Housing of a two-finger air escapement; 3,000 a year. Datum: rear face, centre plane, base (y, x, z).

1. Two 8 mm pistons at x ±7.25, z 7.5. Seal centres run from y 10.05 to 18.55; front bumpers land at y 26. Rods 4 mm, seals 4 × 7 × 2.
2. Caps: 8.84 flange, stopped by a cone at y 3.9; 0.5 wire clip, 9.5 outside, at y 0.8; M2 key screws from the sides at y 2.7.
3. Fingers 6.92 square, heels back to y 33.5, leaving at y 57.
4. Cam 3 thick on a 2.5 pin at y 45.4. It keeps one piston within 1.2 mm of fully out.
5. Cover on z 11, y 32 to 57: M2 at x ±14, y 35.25 and 53.75.
6. Base: M3, or M2.5 from above, at x ±14, y 26 and 48; 3 mm pins at x 0.
7. Front: M2 at (0, 7.5) and (±14, 3).
8. M3 ports; either side works both fingers, one out before the other withdraws. 7 bar.
9. 4 mm switches over the pistons.

The pistons and fingers need hard, smooth guides, and the air needs solid metal around it. I take a 6063-T6 extrusion, 34 × 16 mm, sawn to 57 mm, milled and hard anodised. The profile brings the switch grooves and two underside grooves.

The front is lowered to z 11, so that the 7 mm channels and the cam pocket are milled from above and the fingers drop in.

For the sequence, a 0.5 mm hole meets each bore at y 17.15. The seal clears it only over the last 1.3 mm outward, which is just more than the 1.2 mm that the cam allows, so one hole is always open. It leads through a gallery to the other rod chamber. That last drilling starts on the steep flank of an underside groove, nearly square to it. Front ports reach the far cylinder through upper galleries. Every air drilling from outside starts in a seat for a pressed ball.

The bore steps down from 8.9 to 8.4 to 8.04 mm over 30° cones, which lead the seals in uncut.

The model, in build123d:

```python
"""Body."""

from collections import namedtuple
from math import cos, radians, sin, sqrt, tan
from build123d import *

SIDES = (-1, 1)  # finger A, finger B
M2, M3 = (2, 0.4), (3, 0.5)  # diameter, pitch
PLAY, FINGER_PLAY = 0.06, 0.08  # in bored and in milled guides; the hard anodising takes 0.025 of each
OVERSIZE = 0.04  # on holes that are H9 once the hard anodising has closed them
EDGE = 0.2
LEAD_IN = 0.3
CONE_ANGLE = 30  # of the cones that lead the seals in
WIDTH, LENGTH, HEIGHT, CORNER_R = 34, 57, 16, 0.3
RECESS_W, RECESS_DEPTH = 10, 0.35
SWITCH_X, SWITCH_Z, SWITCH_D, SWITCH_MOUTH = 10.2, 14.3, 4.3, 3.4  # for 4 mm round-slot switches, type D-M9
RIB_X, RIB_Z = 4.6, 0.35  # relieved rib between the underside grooves
FLARE_FOOT, FLARE_ANGLE, FLARE_R = 10, 30, 0.8
SEAM_DEPTH = 0.2
AXIS_X, AXIS_Z = 7.25, 7.5
BORE_D, ROD_D = 8, 4
HONED_D = BORE_D + OVERSIZE
STROKE = 8.5  # the middle of 8 +1/0
STEP_Y = 32
CHANNEL = 7
CHANNEL_Y, CHANNEL_END_R = STEP_Y + 0.6, 1.6
STEP_L, STEP_Z = LENGTH - STEP_Y, AXIS_Z + CHANNEL / 2
COVER_T = HEIGHT - STEP_Z
COVER_Y = STEP_Y + STEP_L / 2
HOLE_X = 14
SCREW_PITCH = 18.5
SCREW_THREAD = 4.2  # the screws engage 3.4, and are tightened to 0.24 N m
SCREWS = [(s * HOLE_X, COVER_Y + e * SCREW_PITCH / 2) for e in SIDES for s in SIDES]
MOUNT_YS = (26, 48)
MOUNT_D = 2.6
MOUNT_THREAD = 7  # M3 from below: 6 for the screw, and the tap's lead
MOUNTS = [(s * HOLE_X, y) for y in MOUNT_YS for s in SIDES]
DOWEL_D, DOWEL_SLOT, DOWEL_DEPTH = 3 + OVERSIZE, 4, 2.5  # hole and slot, 3 H9 for ISO 2338 pins
DOWEL_PILOT_D, REAMER_ROOM = 2.85, 0.6
SCRAPER_HOLES, SCRAPER_THREAD = [(-HOLE_X, 3), (0, AXIS_Z), (HOLE_X, 3)], 4  # M2
CAP_Y = 0.7
CAP_SEAT_D = 8.9
CAP_MOUTH_D = 9.1
SEAT_Y = 3.9  # start of the cone that leads the gasket in and stops the cap
RELIEF_D, RELIEF_Y = 8.4, 8.7  # the gasket seals here, and the piston seal passes the port and the head link uncut
CAP_BOSS = 0.8
CAP_L = 5.5
CAP_END = CAP_Y + CAP_L
SEAL_GROOVE_W = 1.3
CLIP_WIRE = 0.5
CLIP_GROOVE_D = 9.5
CLIP_GROOVE_W = 0.6
CLIP_PLAY = 0.2  # to the flange of the seated cap; the coats take 0.06 of it
CLIP_Y = CAP_Y + CAP_BOSS - CLIP_PLAY - CLIP_WIRE
KEY_Y, KEY_THREAD = 2.7, 6.1  # the tap's lead passes the wall
HEAD_BUMPER_T = 1.8
BUMPER_T = 1
PISTON_L = 3.6
PISTON_LAND = 1.4  # keeps the seal in the honed bore, ahead of the relief and its holes, while the head bumper gives
MAGNET_L = 2.5
MAGNET_END_PLAY = 0.2
COLLAR_L = 2.2
COLLAR_AT = PISTON_L + MAGNET_L + MAGNET_END_PLAY
BUMPER_AT = COLLAR_AT + COLLAR_L
PISTON_Y = CAP_END + HEAD_BUMPER_T + STROKE  # extended
PISTON_SEAL_Y = PISTON_Y + PISTON_LAND + SEAL_GROOVE_W / 2
BORE_END = PISTON_Y + BUMPER_AT + BUMPER_T
ROD_SEAL_D = 7
ROD_LIP_D, ROD_LIP_L, ROD_GROOVE_W = 6.3, 1.1, 2.2
ROD_CONE_D = 6.5  # leaves the bore's end as the bumper's seat; the seal is pushed in through a tapered sleeve that stands on it
ROD_GROOVE_END = BORE_END + ROD_LIP_L + ROD_GROOVE_W
REACH = 26.5
FINGER_L = 41.5  # drawn in, it nearly reaches the channel's end; out, 14 of its flank are guided
HEEL_RAMP, HEEL_ANGLE = 1.5, 20  # the face that the cam locks
HEEL_RISE = HEEL_RAMP * tan(radians(HEEL_ANGLE))
FINGER_W = CHANNEL - FINGER_PLAY
HEEL_Y = LENGTH + REACH - FINGER_L  # extended
CAM_SWING = 8
LOBE_R = 0.7
LOBE_BACK = 4.5
LOCK_PLAY = 0.15
CAM_T = 3  # under its pocket the channels' inner walls still reach above the fingers' centre line
FLANK_X = AXIS_X - FINGER_W / 2
LOBE_X = (FLANK_X - PLAY - LOBE_R + LOBE_BACK * sin(radians(CAM_SWING))) / cos(radians(CAM_SWING))
LOCKING_LOBE = Vector(LOBE_X, -LOBE_BACK).rotate(Axis.Z, CAM_SWING)
LOCK_Y = HEEL_Y + HEEL_RISE - (LOCKING_LOBE.X - FLANK_X) * tan(radians(HEEL_ANGLE)) - LOBE_R / cos(radians(HEEL_ANGLE))
PIVOT_Y = round(LOCK_Y - LOCK_PLAY - LOCKING_LOBE.Y, 1)
POCKET_Y, POCKET_L, POCKET_Z = PIVOT_Y - 1.7, 8.5, STEP_Z - CAM_T - 0.2
ROLLER_D = 2.5
ROLLER_Z = 4.8
ROLLER_HOLE_D, ROLLER_PILOT_D = 2.49, 2.3  # anodised, it is 0.015 to 0.035 tight on a roller of 0/-0.01
PORT_YS, PORT_Z, PORT_THREAD = (7.5, 31.6), 4.6, 3.3  # the rear side port breaks into its head chamber
PORT_SINK_D, PORT_SINKS = 8.3, (2.3, 1.6)  # room for a fitting's 7 mm hexagon or a 5 mm socket spanner
PORTS = [(WIDTH / 2 - sink, y) for sink, y in zip(PORT_SINKS, PORT_YS)]
Seat = namedtuple("Seat", "ball_d d mouth_d ball_depth")
Passage = namedtuple("Passage", "name mouth way d length seat")
BALL_SEAT = Seat(ball_d=1.588, d=1.55, mouth_d=1.9, ball_depth=0.85)  # 1/16 inch ball
SMALL_SEAT = Seat(ball_d=1.191, d=1.15, mouth_d=1.5, ball_depth=0.65)  # 3/64 inch
LARGE_SEAT = Seat(ball_d=1.984, d=1.95, mouth_d=2.2, ball_depth=0.9)  # 5/64 inch
UPPER_X, UPPER_Z, LOWER_X, LOWER_Z = 1.5, 9.3, 3.4, 2.4
GALLERY_D, GALLERY_L = 1.45, 21.3  # a drill's 14 diameters beyond the seat; risers bridge the rest to the front ports
LINK_D, OVERRUN, RUN_IN = 1.2, 0.2, 1
FEED_Y, FEED_Z, FEED_DIP = 31.2, 4.1, 6.5  # under the rod, between its seal and the channel, and falling to the riser
RISER_D, RISER_Z, RISER_ANGLE = 1.8, 1.5, 33.5
RAMP_W, RAMP_L = 2.5, 5  # a ball-ended ramp in the underside's rib centres the riser's drill and leads its ball in
RISER_SEAT = LARGE_SEAT._replace(mouth_d=None)
UPRIGHT_X, HEAD_LINK_D, HEAD_LINK_SKEW = 1.3, 1.4, 6.5  # skewed, the head links pass each other with 0.9 of wall
SEQUENCE_D, SEQUENCE_LEAN, SEQUENCE_L = 0.5, 10, 5.5  # from the rib through its gallery into the bore, where its edge is rounded
SEQUENCE_Y = PISTON_SEAL_Y - 1.4
ROD_LINK_D, ROD_LINK_L, ROD_LINK_AHEAD = 1.6, 10.6, 0.5  # each passes the point of its lower gallery
ROD_LINK_LEADS = (9, 6)  # the rear link leans further forward, and opens into its bore ahead of the piston seal's travel
LOWER_LS = (GALLERY_L - 2.7, GALLERY_L)  # staggered, so that the rod links cross without meeting


def core_d(thread):
    return thread[0] - thread[1]


def core_depth(thread, length):
    return length + 2 * thread[1]


def point_l(d, angle=118):
    return d / 2 / tan(radians(angle / 2))


def cone_l(large_d, small_d):
    return point_l(large_d - small_d, 2 * CONE_ANGLE)


def mirrored(half):
    """A closed outline from its right half."""
    return half + [(-x, z) for x, z in reversed(half)]


def half_section(points):
    """A face of (diameter, z) points, to revolve about Z."""
    with BuildSketch(Plane.XZ) as section:
        with BuildLine():
            Polyline([(d / 2, z) for d, z in points], close=True)
        make_face()
    return section.sketch


def drilling(steps, mouth_d, angle=118):
    """The room of a hole along +Z: steps of (diameter, depth), a countersunk mouth and the drill's point."""
    first, (last, depth) = steps[0][0], steps[-1]
    points = [(0, 0), (mouth_d, 0), (first, (mouth_d - first) / 2)]
    for (d, z), (next_d, _) in zip(steps, steps[1:]):
        points += [(d, z), (next_d, z)]
    with BuildPart() as room:
        revolve(half_section(points + [(last, depth), (0, depth + point_l(last, angle))]), Axis.Z)
    return room.part


def tapping(thread, length, angle=140):
    """The room of a blind tapped hole."""
    return drilling([(thread[0], length), (core_d(thread), core_depth(thread, length))], thread[0] + EDGE, angle)


def seat_depth(passage):
    """How deep a ball's seat is drilled, for the ball to stop where the seat's cone meets the passage."""
    seat = passage.seat
    return seat.ball_depth + sqrt(seat.ball_d ** 2 - passage.d ** 2) / 2 - point_l(seat.d - passage.d)


def passage_room(passage):
    """The room of an air drilling along +Z, with its ball's seat if it has one."""
    seat, d, length = passage.seat, passage.d, passage.length
    start = [(d, -RUN_IN)]
    if seat:
        depth = seat_depth(passage)
        start = [(seat.mouth_d, -RUN_IN), (seat.mouth_d, 0), (seat.d, (seat.mouth_d - seat.d) / 2)] if seat.mouth_d else [(seat.d, -RUN_IN)]
        start += [(seat.d, depth), (d, depth + point_l(seat.d - d))]
    with BuildPart() as room:
        revolve(half_section([(0, -RUN_IN), *start, (d, length), (0, length + point_l(d))]), Axis.Z)
    return room.part


def passages():
    """The air drillings.

    Front side port > feed > riser > upper gallery > upright > head link > head chamber of the far piston.
    Bore > sequence hole > lower gallery > rod link > rod chamber of the other piston.
    """
    slant, dip, rise, skew, lean = map(radians, (FLARE_ANGLE, FEED_DIP, RISER_ANGLE, HEAD_LINK_SKEW, SEQUENCE_LEAN))
    rear_floor, front_floor = (x - core_depth(M3, PORT_THREAD) for x, _ in PORTS)
    head_run, climb = rear_floor + UPRIGHT_X, UPPER_Z - RISER_Z
    found = []
    for s, lower_l, lead in zip(SIDES, LOWER_LS, map(radians, ROD_LINK_LEADS)):
        flank = ((RIB_X - LOWER_X) * cos(slant) + (LOWER_Z - RIB_Z) * sin(slant)) / cos(lead)
        across = Vector(-s * cos(slant), tan(lead), sin(slant)).normalized()
        found += [
            Passage("gallery", Vector(s * UPPER_X, 0, UPPER_Z), Vector(0, 1, 0), GALLERY_D, GALLERY_L, BALL_SEAT),
            Passage("gallery", Vector(s * LOWER_X, 0, LOWER_Z), Vector(0, 1, 0), GALLERY_D, lower_l, BALL_SEAT),
            Passage("feed", Vector(s * front_floor, FEED_Y, FEED_Z + (front_floor - AXIS_X) * tan(dip)), Vector(-s * cos(dip), 0, -sin(dip)),
                    LINK_D, (front_floor - UPPER_X) / cos(dip) + OVERRUN, None),
            Passage("riser", Vector(s * UPPER_X, GALLERY_L + OVERRUN + climb / tan(rise), RISER_Z), Vector(0, -cos(rise), sin(rise)),
                    RISER_D, climb / sin(rise), RISER_SEAT),
            Passage("upright", Vector(s * UPRIGHT_X, PORT_YS[0] - s * head_run * tan(skew), RIB_Z), Vector(0, 0, 1),
                    LINK_D, UPPER_Z - RIB_Z + OVERRUN, BALL_SEAT),
            Passage("head link", Vector(s * rear_floor, PORT_YS[0], PORT_Z), Vector(-s * cos(skew), s * sin(skew), 0),
                    HEAD_LINK_D, head_run / cos(skew) + OVERRUN, None),
            Passage("sequence hole", Vector(s * (LOWER_X - (LOWER_Z - RIB_Z) * tan(lean)), SEQUENCE_Y, RIB_Z), Vector(s * sin(lean), 0, cos(lean)),
                    SEQUENCE_D, SEQUENCE_L, SMALL_SEAT),
            Passage("rod link", Vector(s * LOWER_X, lower_l + ROD_LINK_AHEAD, LOWER_Z) - across * flank, across, ROD_LINK_D, ROD_LINK_L, LARGE_SEAT),
        ]
    return found


def body_section():
    """The body's extrusion, in x and z. The rod link's drill starts on the steep flank of each underside groove."""
    slant = radians(FLARE_ANGLE)
    long_flank = (FLARE_FOOT - RIB_X) * cos(slant) + RIB_Z * sin(slant)
    apex = (FLARE_FOOT - long_flank * cos(slant), long_flank * sin(slant))
    with BuildSketch() as section:
        Polygon(*mirrored([(RIB_X, RIB_Z), apex, (FLARE_FOOT, 0), (WIDTH / 2, 0), (WIDTH / 2, HEIGHT), (RECESS_W / 2, HEIGHT),
                           (RECESS_W / 2 - RECESS_DEPTH, HEIGHT - RECESS_DEPTH)]), align=None)
        fillet([v for v in section.vertices() if abs(v.X) < HOLE_X and v.Y < AXIS_Z], FLARE_R)
        fillet([v for v in section.vertices() if abs(v.X) > HOLE_X], CORNER_R)
        with Locations([(s * SWITCH_X, SWITCH_Z) for s in SIDES]):
            Circle(SWITCH_D / 2, mode=Mode.SUBTRACT)
            Rectangle(SWITCH_MOUTH, SWITCH_D, align=(Align.CENTER, Align.MIN), mode=Mode.SUBTRACT)
    return section.sketch


def seam_lines():
    """A vee in each side of the extrusion carries on the line of the cover's seam."""
    with BuildSketch() as vees:
        with Locations([(s * WIDTH / 2, STEP_Z) for s in SIDES]):
            RegularPolygon(SEAM_DEPTH, 4)
    return vees.sketch


CONES = [(CAP_MOUTH_D, CAP_SEAT_D, 0), (CAP_SEAT_D, RELIEF_D, SEAT_Y), (RELIEF_D, HONED_D, RELIEF_Y), (ROD_CONE_D, ROD_LIP_D, BORE_END)]


def cylinder_room():
    """One cylinder along +Z: clip groove, cap seat, relief, bore, rod seal groove and rod guide."""
    mouth, for_gasket, for_piston_seal, for_rod_seal = ([(large, y), (small, y + cone_l(large, small))] for large, small, y in CONES)
    lip_end = BORE_END + ROD_LIP_L
    with BuildPart() as room:
        revolve(half_section([
            (0, 0), *mouth,
            (CAP_SEAT_D, CLIP_Y), (CLIP_GROOVE_D, CLIP_Y), (CLIP_GROOVE_D, CLIP_Y + CLIP_GROOVE_W), (CAP_SEAT_D, CLIP_Y + CLIP_GROOVE_W),
            *for_gasket, *for_piston_seal, (HONED_D, BORE_END), *for_rod_seal,
            (ROD_LIP_D, lip_end), (ROD_SEAL_D, lip_end), (ROD_SEAL_D, ROD_GROOVE_END),
            (ROD_D, ROD_GROOVE_END), (ROD_D, STEP_Y + CHANNEL_END_R), (0, STEP_Y + CHANNEL_END_R)]), Axis.Z)
    return room.part


def ramp_ends(riser):
    """The ramp's centre line, from under the rib to the middle of its round end."""
    end = riser.mouth - riser.way * sqrt(RAMP_W ** 2 - riser.seat.d ** 2) / 2
    return end - riser.way * RAMP_L, end


def ramp_room(riser):
    """A slot with a round floor that rises along a riser, up to its ball's seat."""
    r, (start, end) = RAMP_W / 2, ramp_ends(riser)
    with BuildPart() as room:
        with BuildSketch(Plane.YZ.offset(end.X)):
            Polygon((end.Y, end.Z), (end.Y, start.Z), (start.Y, start.Z), align=None)
        extrude(amount=r, both=True)
        for way, length in ((-riser.way, RAMP_L), (Vector(0, 0, -1), end.Z - start.Z)):
            with BuildSketch(Plane(end, x_dir=(1, 0, 0), z_dir=way)):
                Circle(r)
            extrude(amount=length)
        with Locations(end):
            Sphere(r, rotation=(0, 90, 0))
    return room.part


def in_channel(edge):
    middle = edge.center()
    return abs(middle.X) < HOLE_X and STEP_Z - CHANNEL - EDGE < middle.Z < STEP_Z - EDGE


with BuildPart() as body:
    extrude(Plane.XZ * body_section(), LENGTH, dir=(0, 1, 0))
    chamfer(body.faces().sort_by(Axis.Y)[0].edges(), EDGE)
    extrude(Plane.XZ * seam_lines(), LENGTH, dir=(0, 1, 0), mode=Mode.SUBTRACT)

    # Lowered front, finger channels with their lead-ins, cam pocket
    with BuildSketch(Plane.XY.offset(STEP_Z)):
        with Locations((0, COVER_Y)):
            Rectangle(WIDTH, STEP_L)
    extrude(amount=COVER_T, mode=Mode.SUBTRACT)
    with BuildSketch(Plane.XY.offset(STEP_Z)):
        with Locations([(s * AXIS_X, LENGTH) for s in SIDES]):
            RectangleRounded(CHANNEL, 2 * (LENGTH - CHANNEL_Y), CHANNEL_END_R)
    extrude(amount=-CHANNEL, mode=Mode.SUBTRACT)
    chamfer(body.faces().sort_by(Axis.Y)[-1].edges().filter_by(in_channel), EDGE)
    with BuildSketch(Plane.XZ.offset(-LENGTH)):
        with Locations([(s * AXIS_X + e * CHANNEL / 2, STEP_Z) for s in SIDES for e in SIDES]):
            RegularPolygon(LEAD_IN, 4)
    extrude(amount=LENGTH - CHANNEL_Y - CHANNEL_END_R, mode=Mode.SUBTRACT)
    with BuildSketch(Plane.XY.offset(POCKET_Z)):
        with Locations((0, POCKET_Y)):
            Rectangle(2 * AXIS_X, POCKET_L)
    extrude(amount=CHANNEL, mode=Mode.SUBTRACT)

    # Cylinders, and the key screws' threads
    with Locations([Plane((s * AXIS_X, 0, AXIS_Z), x_dir=(0, 0, 1), z_dir=(0, 1, 0)) for s in SIDES]):
        add(cylinder_room(), mode=Mode.SUBTRACT)
    with Locations([Plane((s * WIDTH / 2, KEY_Y, AXIS_Z), z_dir=(-s, 0, 0)) for s in SIDES]):
        add(tapping(M2, KEY_THREAD), mode=Mode.SUBTRACT)

    # Cover threads and the seat of the cam's roller
    with Locations([Plane((x, y, STEP_Z), z_dir=(0, 0, -1)) for x, y in SCREWS]):
        add(tapping(M2, SCREW_THREAD), mode=Mode.SUBTRACT)
    seat = POCKET_Z - ROLLER_Z
    with Locations(Plane((0, PIVOT_Y, POCKET_Z), z_dir=(0, 0, -1))):
        add(drilling([(ROLLER_HOLE_D, seat), (ROLLER_PILOT_D, seat + REAMER_ROOM)], ROLLER_D + 2 * LEAD_IN, 140), mode=Mode.SUBTRACT)

    # Mounting holes, locating hole and slot, scraper threads
    with Locations([(x, y, 0) for x, y in MOUNTS]):
        add(drilling([(M3[0], MOUNT_THREAD), (MOUNT_D, HEIGHT)], M3[0] + EDGE), mode=Mode.SUBTRACT)
    with Locations([(x, y, HEIGHT if y < STEP_Y else STEP_Z) for x, y in MOUNTS]):
        CounterSinkHole(MOUNT_D / 2, MOUNT_D / 2 + LEAD_IN, 1, 90)
    with BuildSketch(Plane.XY.offset(RIB_Z)):
        with Locations((0, MOUNT_YS[0])):
            SlotOverall(DOWEL_SLOT, DOWEL_D, rotation=90)
    extrude(amount=DOWEL_DEPTH, mode=Mode.SUBTRACT)
    chamfer(body.edges(Select.LAST).group_by(Axis.Z)[0], LEAD_IN)
    with Locations((0, MOUNT_YS[1], RIB_Z)):
        add(drilling([(DOWEL_D, DOWEL_DEPTH), (DOWEL_PILOT_D, DOWEL_DEPTH + REAMER_ROOM)], DOWEL_D + 2 * LEAD_IN, 140), mode=Mode.SUBTRACT)
    with Locations([Plane((x, LENGTH, z), z_dir=(0, -1, 0)) for x, z in SCRAPER_HOLES]):
        add(tapping(M2, SCRAPER_THREAD), mode=Mode.SUBTRACT)

    # Side ports, M3 x 0.5
    with Locations([Plane((s * x, y, PORT_Z), z_dir=(-s, 0, 0)) for x, y in PORTS for s in SIDES]):
        Cylinder(PORT_SINK_D / 2, max(PORT_SINKS), align=(Align.CENTER, Align.CENTER, Align.MAX), mode=Mode.SUBTRACT)
        add(tapping(M3, PORT_THREAD, 180), mode=Mode.SUBTRACT)

    # Air passages, and the ramps in which the risers start
    for passage in passages():
        if passage.name == "riser":
            add(ramp_room(passage), mode=Mode.SUBTRACT)
        with Locations(Plane(passage.mouth, z_dir=passage.way)):
            add(passage_room(passage), mode=Mode.SUBTRACT)

result = body.part
```
